A toy quadcopter carries its camera head between two brackets under the nose; this is the left one. Datum: x to the left from the middle, y toward the tail, z from the ground, in mm.

- Body: flat front face at y -47. It offers a 1.4 tapping screw's hole at x 13.8, z 19.8, and below that a tunnel 3.2 wide and 4.7 deep, open behind, from z 8.8 to 17, with a screw from below at y -44.4.
- Head: 21 wide, turns about x at y -64.5, z 14. Its trunnion is 4 across and ends at x 13. A tab on it, 1.8 wide, reaches 4 from the axis and points down when the camera is level. The head tilts 90° downward, and this bracket must stop it at both ends.
- The head is pressed sideways against this bracket with 6 N, by a foam washer between the head and the other bracket that is squeezed by about 0.3. It bears on this one with a collar round the trunnion, 7.6 across, that ends at x 11.3.
- Knocks from below and in front. Keep above z 5.
- 200,000 a year.

The bracket sticks out 24 mm and gets knocked, so I want a box section at little mass: ABS, injection moulded, 5.3 mm wide with walls of about 1 mm. The front wall and the plastic round the upper screw's shank are thicker, at about 2 mm, and the chin, below the pocket and ahead of y -59, is thickest, at about 3 mm; the gate belongs near the chin, or its outside will sink. A deep pocket opens at the back, against the body, where nobody sees it.

The sideways 6 N acts 17.5 mm from the body. That is 105 N mm, or about 2 MPa in the two side walls, which is little for ABS. With 2300 MPa and a second moment of about 150 mm⁴, the bracket gives way by 6 × 17.5³ / (3 × 2300 × 150) = 0.03 mm. Both brackets together take 0.06 mm of the washer's 0.3 mm, so most of the pressure stays.

The trunnion runs in a 4.24 mm hole in the inner wall. A quarter sector beside the hole gives the tab its 90°, and the sector's ends are the stops. The outer wall stays closed.

One long screw from the front holds the top. A knock from below would lever the bracket about that screw, so a tongue 3 mm wide enters the tunnel and takes the second screw.

The model, in build123d:

```python
"""Left cheek."""

import functools
import math
from build123d import *

DRAFT = 1.0
FINE_DRAFT = 0.6  # ribs, bosses and bores
LEAD_IN = 0.3
PILOT = 1.1
CLEARANCE = 1.6
COUNTERBORE = 2.8
BOSS = 3.2
STOP_GAP = 0.03
RIB = 1
SEAM_NOSE = 18.3
BELLY_BOTTOM = 6.6
BODY_FRONT = -47
NOSE = -76
TILT_AXIS = (0, -64.5, 14)
TRUNNION = 4
STOP_TAB = 1.8
STOP_TAB_REACH = 4
CHEEK_X, CHEEK_WIDTH, CHEEK_SCREW_Z, CHEEK_SCREW_SEAT = 13.8, 5.3, 19.8, -51.5
CHEEK_PROFILE = [(BODY_FRONT, 6.9), (-70.9, 8.7), (-70.9, 22.6), (-50.3, 22.9), (BODY_FRONT, SEAM_NOSE)]
CHEEK_ROUNDS = (3.6, 6)  # chin and brow
CHEEK_POCKET = (3.2, 11.2, 17.4, -69)  # width, from z, to z, front y
CHEEK_HOLLOW = (-59.2, -48.1)  # from y to y, under the pocket
TONGUE_WIDTH = 3
TONGUE_BOTTOM = 8.8
TONGUE_SCREW_Y = -44.4
LUG_DEPTH = 4.6


def outline(points, rounds=None):
    """A polygon; rounds maps a corner's number to its radius."""
    area = sum(a[0] * b[1] - b[0] * a[1] for a, b in zip(points, [*points[1:], points[0]]))
    with BuildSketch() as sketch:
        Polygon(*(points if area > 0 else points[::-1]), align=None)
        for corner, radius in (rounds or {}).items():
            fillet(sketch.vertices().sort_by_distance((*points[corner], 0))[0], radius)
    return sketch.sketch


def rectangle(x0, x1, y0, y1, radius=0):
    corners = [(x0, y0), (x1, y0), (x1, y1), (x0, y1)]
    return outline(corners, dict.fromkeys(range(4), radius) if radius else None)


def circles(spots, diameter):
    with BuildSketch() as sketch:
        with Locations(*spots):
            Circle(diameter / 2)
    return sketch.sketch


ACROSS = Plane.YZ  # sketched in (y, z), extruded along x
ALONG = Plane.XZ  # sketched in (x, z), extruded along -y


def prism(sketch, start, end, draft=0, mode=Mode.ADD, plane=Plane.XY):
    """Extrudes a sketch from one level of a plane to another; with draft it narrows on the way."""
    faces = [plane.offset(start) * face for face in sketch.faces()]
    faces = faces if end > start else [-face for face in faces]
    return extrude(faces, amount=abs(end - start), taper=draft, mode=mode)


def turned(points, at=(0, 0, 0), mode=Mode.ADD):
    """Revolves an (r, z) profile about an upright axis."""
    return revolve(Pos(*at) * Plane.XZ.location * outline(points), Axis(at, (0, 0, 1)), mode=mode)


def pilot_holes(spots, face, depth):
    mouth = math.copysign(LEAD_IN, depth)
    for spot in spots:
        turned([(0, 0), (PILOT / 2 + LEAD_IN / 2, 0), (PILOT / 2, mouth), (PILOT / 2, depth), (0, depth)], (*spot, face), Mode.SUBTRACT)


def cheek_pocket():
    width, low, high, front = CHEEK_POCKET
    with BuildPart() as pocket:
        prism(rectangle(CHEEK_X - width / 2, CHEEK_X + width / 2, low, high), -BODY_FRONT, -front, FINE_DRAFT, plane=ALONG)
    return pocket.part


def cheek_hollow():
    width, low = CHEEK_POCKET[:2]
    with BuildPart() as hollow:
        prism(rectangle(CHEEK_X - width / 2 + 0.15, CHEEK_X + width / 2 - 0.15, *CHEEK_HOLLOW), BELLY_BOTTOM, low - RIB, DRAFT)
    return hollow.part


def trunnion_hole():
    """The bearing, with a quarter sector whose ends stop the tilt."""
    tab, reach = STOP_TAB / 2 + STOP_GAP, STOP_TAB_REACH + 0.2
    with BuildSketch() as hole:
        with Locations(TILT_AXIS[1:]):
            Circle(reach)
            add(outline([(-tab, tab), (-tab, -reach - 1), (reach + 1, -reach - 1), (reach + 1, tab)]), mode=Mode.INTERSECT)
            Circle(TRUNNION / 2 + 0.12)
    return hole.sketch


@functools.cache
def make_left_cheek():
    screw = [(CHEEK_X, CHEEK_SCREW_Z)]
    with BuildPart() as cheek:
        prism(rectangle(CHEEK_X - CHEEK_WIDTH / 2, CHEEK_X + CHEEK_WIDTH / 2, 0, 30), -BODY_FRONT, -NOSE, FINE_DRAFT, plane=ALONG)
        prism(outline(CHEEK_PROFILE, dict(zip((1, 2), CHEEK_ROUNDS))), 0, 20, mode=Mode.INTERSECT, plane=ACROSS)
        outer = cheek.faces().sort_by(Axis.X)[-1]
        fillet([edge for edge in outer.edges() if edge.center().Y < CHEEK_PROFILE[3][0] - 1], 0.6)
        prism(circles(screw, BOSS + 0.3), -CHEEK_SCREW_SEAT, -BODY_FRONT, FINE_DRAFT, plane=ALONG)
        add([cheek_pocket(), cheek_hollow()], mode=Mode.SUBTRACT)
        # The tongue and its screw take the pull of an upward knock
        prism(rectangle(CHEEK_X - TONGUE_WIDTH / 2, CHEEK_X + TONGUE_WIDTH / 2, TONGUE_BOTTOM, CHEEK_POCKET[1]), -BODY_FRONT, -BODY_FRONT - LUG_DEPTH, FINE_DRAFT, plane=ALONG)
        pilot_holes([(CHEEK_X, TONGUE_SCREW_Y)], TONGUE_BOTTOM, CHEEK_POCKET[1] - TONGUE_BOTTOM)
        prism(circles(screw, COUNTERBORE + 0.38), -CHEEK_PROFILE[1][0], -CHEEK_SCREW_SEAT, FINE_DRAFT, Mode.SUBTRACT, ALONG)
        prism(circles(screw, CLEARANCE), -CHEEK_SCREW_SEAT + 1, -BODY_FRONT, mode=Mode.SUBTRACT, plane=ALONG)
        prism(trunnion_hole(), 0, CHEEK_X, mode=Mode.SUBTRACT, plane=ACROSS)
    return cheek.part


result = make_left_cheek()
```
